- Keeps a toothed belt from running off the side of its pulley, one on each side.
- It lies flat against the end of the pulley's teeth (64.8 mm across the tips) and is centred on a 50 mm spigot. The spigot can be made to suit the part's thickness.
- The belt's back runs at a radius of 34.6 mm. The belt wanders sideways and rubs here.
- The housing's wall stands at a radius of 36.5 mm and must not be touched. Its corner curves in towards the shaft with a radius of 10 mm, which starts 0.5 mm before the end of the teeth.
- Belt edges must not be cut, in dusty air.
- 3,200 a year.

The belt edge has to be caught over its whole thickness, so the rim must pass 34.6 mm. I make it 35 mm, 70 mm across. Flared, it reaches 2.3 mm beyond the end of the teeth, where the housing's wall has come in to 36.1 mm; that leaves about 1 mm.

A flat disc would meet the incoming belt with its sharp rim. From 64.4 mm outward I flare it away from the belt by 15°, with a generous radius at the bend, so a belt that runs off line is led back in.

Stainless 304 sheet, 1.5 mm thick, resists the rubbing without a coating that would wear off. A laser-cut disc is flared and pierced in one press tool, which keeps the bore true to the flare. Tumbling rounds the rim. The bore is 50.1 mm, an easy fit on the spigot.

The model, in CadQuery:

```python
"""Pulley flange."""

import math
import cadquery as cq

FLANGE_D, FLANGE_T, FLARE_D, FLARE, FLARE_R = 70, 1.5, 64.4, 15, 4  # the flared rim stands above the belt's back
SPIGOT_D = 50
SPIGOT_PLAY = 0.1


def flange_side(offset, to):
    """Start and end of the bend, and the rim at radius to, of a face of the flange; offset is 0 for the face that guides the belt."""
    flare = math.radians(FLARE)
    knee = (FLARE_D / 2 - offset * math.tan(flare / 2), offset)
    tangent = (FLARE_R + FLANGE_T - offset) * math.tan(flare / 2)
    start = (knee[0] - tangent, offset)
    end = (knee[0] + tangent * math.cos(flare), offset + tangent * math.sin(flare))
    rim = (to, offset + (to - knee[0]) * math.tan(flare))
    return start, end, rim


bore = (SPIGOT_D + SPIGOT_PLAY) / 2
start, end, rim = flange_side(0, FLANGE_D / 2)
back_start, back_end, back_rim = flange_side(FLANGE_T, FLANGE_D / 2)

result = (
    cq.Workplane("XZ")
    .moveTo(bore, 0)
    .lineTo(*start)
    .tangentArcPoint(end, relative=False)
    .lineTo(*rim)
    .lineTo(*back_rim)
    .lineTo(*back_end)
    .tangentArcPoint(back_start, relative=False)
    .lineTo(bore, FLANGE_T)
    .close()
    .revolve(360, (0, 0, 0), (0, 1, 0))
)
```
